Two discs in a robot reducer orbit at 1.5 mm radius, half a turn out of phase, and step back one thirty-ninth of a turn per orbit against forty 6 mm pins on 77 mm radius. About the reducer's axis, three cranks at radius 42, 120° apart, drive each disc through rollers 36 mm over the outside; three posts stand midway between them, rounded 9.5 mm about points at radius 38 and at radius 53, ±14°; a central shaft and bearing rim take 27 mm, and each disc has 14.5 mm of axial room. A disc passes 862 N m at peak, with about 1.5 kN on the worst pin, in grease that must reach both sides, and lobes and pins may add no more than 0.4 arcmin of backlash; 10,000 are needed a year.

One step in thirty-nine calls for 39 lobes. Their flanks roll under 1.5 kN and their bores are roller tracks, so I use 16MnCr5, forged with its large holes and carburised. Faces, bores and lobes are ground after hardening, because the backlash leaves only microns: the profile has 0.0016 mm at the working flank and 0.024 mm at tip and root for grease.

The lobes lie a quarter pitch off the crank bores. Turned over, the same disc runs half a turn out of phase, so one part fills both places. A 4 mm timing hole beside one bore tells the faces apart.

The windows follow the posts with 12.5 mm rounding and keep 1.5 mm clear in orbit; about 7 mm of rim remains outside them. The 34 mm centre hole clears the shaft's bearing rim by 2 mm. Six 6 mm holes pass grease. At 14.4 mm wide the disc has 0.1 mm of axial play.

CAD program (CadQuery, mm):

```python
"""Cycloid disc. The lobes lie a quarter pitch off the crank bores, so the same disc, turned over, runs half a turn out of phase.
The timing holes of the two discs then lie on either side of the same crank."""

import math
import cadquery as cq

EDGE = 0.5  # usual chamfer
PINS = 40
LOBES = PINS - 1
PIN_CIRCLE_R = 77
PIN_D = 6  # pins, housings and pairs of discs are matched in size groups of 0.002
THROW = 1.5
DISC_W = 14.4
FLANK_CIRCLE_R = PIN_CIRCLE_R - 0.06
FLANK_OFFSET = PIN_D / 2 - 0.036
FLANK_STEPS = (0, 0.04, 0.08, 0.13, 0.25, 0.35, 0.5)  # from root to tip, in lobes
DISC_CENTRE_D = 34
DISC_HOLE_D = 6  # grease passages
DISC_HOLE_R = 62
DISC_HOLE_SPREAD = 25
DISC_TIMING_D = 4  # lies beside one crank bore, and so tells the two faces apart
DISC_TIMING_R, DISC_TIMING_ASIDE = 65, 12
WINDOW_CORNER = 12.5
CRANKS = 3
CRANK_R = 42
CRANK_ANGLES = [90 + 360 / CRANKS * k for k in range(CRANKS)]
POST_ANGLES = [a - 180 / CRANKS for a in CRANK_ANGLES]
POST_SPREAD = 14
SCREW_R = 53
DOWEL_R = 38
ECCENTRIC_D = 26
ROLLER_D = 5  # the roller sets are supplied to order
DISC_BORE_D = ECCENTRIC_D + 2 * ROLLER_D


def polar(radius, angle):
    return radius * math.cos(math.radians(angle)), radius * math.sin(math.radians(angle))


CRANK_SPOTS = [polar(CRANK_R, a) for a in CRANK_ANGLES]
DISC_HOLE_SPOTS = [polar(DISC_HOLE_R, a + side * DISC_HOLE_SPREAD) for a in CRANK_ANGLES for side in (-1, 1)]
DISC_TIMING_SPOT = polar(DISC_TIMING_R, CRANK_ANGLES[0] + DISC_TIMING_ASIDE)


def cycloid(t, offset=FLANK_OFFSET):
    """Point of the disc's flank: a shortened epicycloid, offset inward by the pin. t counts lobes from the root on +x."""
    a = 2 * math.pi * t / LOBES
    x = FLANK_CIRCLE_R * math.cos(a) - THROW * math.cos(PINS * a)
    y = FLANK_CIRCLE_R * math.sin(a) - THROW * math.sin(PINS * a)
    nx = FLANK_CIRCLE_R * math.cos(a) - THROW * PINS * math.cos(PINS * a)
    ny = FLANK_CIRCLE_R * math.sin(a) - THROW * PINS * math.sin(PINS * a)
    return x - offset * nx / math.hypot(nx, ny), y - offset * ny / math.hypot(nx, ny)


def lobe_arcs(lobe):
    """Start, middle and end of the twelve arcs that follow one lobe within 0.001."""
    steps = [*FLANK_STEPS, *[1 - t for t in FLANK_STEPS[-2::-1]]]
    return [[cycloid(lobe + t) for t in (a, (a + b) / 2, b)] for a, b in zip(steps, steps[1:])]


def post_outline(corner):
    """Rounded triangle of a carrier post or of its window in the disc, on +x."""
    return (
        cq.Workplane("XY")
        .moveTo(*polar(SCREW_R, -POST_SPREAD))
        .threePointArc((SCREW_R, 0), polar(SCREW_R, POST_SPREAD))
        .lineTo(DOWEL_R, 0)
        .close()
        .offset2D(corner)
    )


window = post_outline(WINDOW_CORNER).extrude(DISC_W).translate((0, 0, -DISC_W / 2))
flank = cq.Wire.assembleEdges(
    [
        cq.Edge.makeThreePointArc(*[cq.Vector(*point) for point in arc])
        for lobe in range(LOBES)
        for arc in lobe_arcs(lobe)
    ]
)
disc = (
    cq.Workplane("XY")
    .add(flank)
    .toPending()
    .pushPoints([(0, 0)])
    .circle(DISC_CENTRE_D / 2)
    .pushPoints(CRANK_SPOTS)
    .circle(DISC_BORE_D / 2)
    .pushPoints(DISC_HOLE_SPOTS)
    .circle(DISC_HOLE_D / 2)
    .pushPoints([DISC_TIMING_SPOT])
    .circle(DISC_TIMING_D / 2)
    .extrude(DISC_W)
    .translate((0, 0, -DISC_W / 2))
)
for angle in POST_ANGLES:
    disc = disc.cut(window.rotate((0, 0, 0), (0, 0, 1), angle))
disc = (
    disc.edges("%CIRCLE")
    .filter(lambda e: abs(e.radius() - DISC_BORE_D / 2) < 1e-6)
    .chamfer(EDGE)
)

result = disc
```
